The wheel turns a round cleaning pad on a window robot and lets suction through its centre. Axis and glass are zero.

- Hub: a steel hexagon, 12 across flats, z 8.5 to 21, carries it. An 8 mm shaft enters from above, an 8 mm screw head from below.
- Pad ring, pushed on from below by feel: flat top at z 6.5, bore 86. Six spring catches at 60°, inner faces at radius 48.25, 10 wide at z 6.5, narrowing 4° a side, pointed at z 16.4. Their barbs reach in to radius 47.15, undersides at z 13.7. It must also pull off by hand.
- The cloth's back lies at z 3.
- Above: a fixed collar, radius 31 to 32.6, ends at z 11.1. A foam ring, bore 59.4, outside 70, seals it against the wheel's face at z 8.3.

Torque 2.1 N m, suction 2.5 kPa, wet. 100,000 a year.

The wheel must be open in the middle, tight outside the collar and easy to clip a pad to. It is ABS, moulded over the steel hexagon, whose ends the hub closes over.

Twelve spokes, 1.5 thick, join the 17.4 hub to a short neck. Air passes between them, and the neck's 29.6 radius centres the foam ring. A closed deck, 1.8 thick, goes on to the rim, with low ribs outside the foam. Below it the hub and spokes reach down to z 3 and back the middle of the cloth.

Pointed teeth round the rim form twelve funnels. Wherever the ring is offered up, a catch is at most 15° from a slot and is led into it. At z 11 the slot leaves 0.2 on each side, so the slots also drive the ring: 2.1/(6 x 0.048) = 7 N per catch.

The rim tapers to spread the catches. Its top edge at z 13.8 slopes, so the barbs hold but a firm pull frees them.

The part in build123d (millimetres):

```python
"""Wheel."""

import math
from build123d import *

WALL, THIN, DRAFT = 2, 1.6, 1
ORIGIN = [(0, 0)]
SHAFT_Z = 10.5
HUB_TOP = 22.5
CLOTH_T = 3
RING_BORE_R = 43
WHEEL_R, WHEEL_Z, WHEEL_T, WHEEL_TOP, SPOKES, HUB_D, THROAT_R = 48, 6.5, 1.8, 13.8, 12, 17.4, 28
INSERT_FLATS = 12
INSERT_Z = SHAFT_Z - WALL
INSERT_TOP = 21
HUB_MOUTH_D = 9.4
CATCH_W = 10
CATCH_LEAN = 4
FUNNELS, FUNNEL_Z, FUNNEL_R, FUNNEL_PLAY = 12, 11, 50, 0.2  # pointed teeth all round the wheel lead each catch into a slot
RAMP_OUT = 65  # from the axis: the ring goes on with 25 N, and a straight pull of 90 N or 25 N at its rim takes it off
SEAL_R = (29.7, 35)


def cone(x, y, d, z0, z1, draft=DRAFT):
    """A round boss or core pin, d across at z0, that narrows toward z1."""
    foot, h = Plane((x, y, z0), x_dir=(0.6, 0.8, 0), z_dir=(0, 0, z1 - z0)), abs(z1 - z0)
    return Solid.make_cone(d / 2, d / 2 - h * math.tan(math.radians(draft)), h, foot) if draft else Solid.make_cylinder(d / 2, h, foot)


def posts(places, d, z0, z1, draft=DRAFT, mode=Mode.ADD):
    add([cone(x, y, d, z0, z1, draft) for x, y in places], mode=mode)


def holes(places, d, z0, z1, draft=0):
    posts(places, d, z0, z1, draft, Mode.SUBTRACT)


def prism(sketch, z0, z1, draft=DRAFT, mode=Mode.ADD):
    """Extrudes a plan from z0 to z1; it narrows toward z1."""
    foot = Plane((0, 0, z0), z_dir=(0, 0, z1 - z0))
    solids = [Solid.extrude(face, (0, 0, z1 - z0)) for face in sketch.moved(Location((0, 0, z0))).faces()]
    add([s.draft(s.faces().filter_by(lambda f: abs(f.normal_at().Z) < 0.5), foot, draft) if draft else s for s in solids], mode=mode)


def turned(points, mode=Mode.ADD, corner=0, rounded=()):
    """Revolves a section of (radius, height) points about Z; the points numbered in rounded get a radius."""
    with BuildSketch(Plane.XZ) as section:
        Polygon(*points, align=None)
        if rounded:
            fillet([section.vertices().sort_by_distance(points[k])[0] for k in rounded], corner)
    return revolve(section.sketch.faces(), Axis.Z, mode=mode)


def spokes(count, r0, r1, width, across=(0,)):
    with BuildSketch() as plan:
        with PolarLocations((r0 + r1) / 2, count):
            with Locations(*[(0, y) for y in across]):
                Rectangle(r1 - r0, width)
    return plan.sketch


def hub_plan():
    with BuildSketch() as plan:
        RegularPolygon(INSERT_FLATS / 2, 6, major_radius=False)
        fillet(plan.vertices(), 1.5)
    return plan.sketch


def funnel_teeth():
    """The band round the wheel's rim. Its slots, half a pitch off the axes, are the only places where a catch can reach its seat."""
    mouth, throat = (WHEEL_R - 1) * math.tan(math.pi / FUNNELS) - 0.3, CATCH_W / 2 - (FUNNEL_Z - WHEEL_Z) * math.tan(math.radians(CATCH_LEAN)) + FUNNEL_PLAY
    with BuildSketch(Plane.YZ.offset(WHEEL_R - 4)) as section:
        Polygon((-mouth, WHEEL_Z), (mouth, WHEEL_Z), (throat, FUNNEL_Z), (throat + 0.1, WHEEL_TOP), (-throat - 0.1, WHEEL_TOP), (-throat, FUNNEL_Z), align=None)
    funnel = Solid.extrude(section.sketch.face(), (8, 0, 0))
    with BuildPart() as teeth:
        turned([(WHEEL_R - 1.3, WHEEL_Z), (FUNNEL_R - 0.1, WHEEL_Z), (FUNNEL_R, FUNNEL_Z), (FUNNEL_R - 0.05, FUNNEL_Z + 1.5), (WHEEL_R - 1.3, FUNNEL_Z + 1.5)])
        add([funnel.rotate(Axis.Z, (k + 0.5) * 360 / FUNNELS) for k in range(FUNNELS)], mode=Mode.SUBTRACT)
    return teeth.part


deck, throat, neck = WHEEL_Z + WHEEL_T, THROAT_R + THIN, WHEEL_TOP + 1
with BuildPart() as wheel:
    # The rim's taper spreads the catches, and its top is their seat
    turned([(THROAT_R, WHEEL_Z), (WHEEL_R - 1, WHEEL_Z), (WHEEL_R, FUNNEL_Z), (WHEEL_R - 0.05, WHEEL_TOP - 1 / math.tan(math.radians(RAMP_OUT))), (WHEEL_R - 1.05, WHEEL_TOP),
            (WHEEL_R - 1.7, WHEEL_TOP), (WHEEL_R - 2, deck), (throat, deck), (throat - 0.15, neck), (THROAT_R + 0.15, neck)])
    add(funnel_teeth())
    posts(ORIGIN, HUB_D, WHEEL_Z, HUB_TOP, 0.6)
    posts(ORIGIN, HUB_D, WHEEL_Z, CLOTH_T)
    prism(spokes(SPOKES, HUB_D / 2 - 1, THROAT_R + 0.8, 1.5), WHEEL_Z, neck - 1, 0.7)
    prism(spokes(SPOKES, HUB_D / 2 - 1, RING_BORE_R - 0.6, 1.5), WHEEL_Z, CLOTH_T)
    prism(spokes(SPOKES, SEAL_R[1] + 0.6, WHEEL_R - 1.4, 1.2), deck, deck + 2.8, 0)
    # The hub is moulded over both ends of its insert
    prism(hub_plan(), INSERT_Z, INSERT_TOP, 0, Mode.SUBTRACT)
    holes(ORIGIN, HUB_MOUTH_D + 0.6, HUB_TOP, INSERT_TOP, 10)
    holes(ORIGIN, HUB_MOUTH_D + 0.6, CLOTH_T, INSERT_Z, 3)

result = wheel.part
```
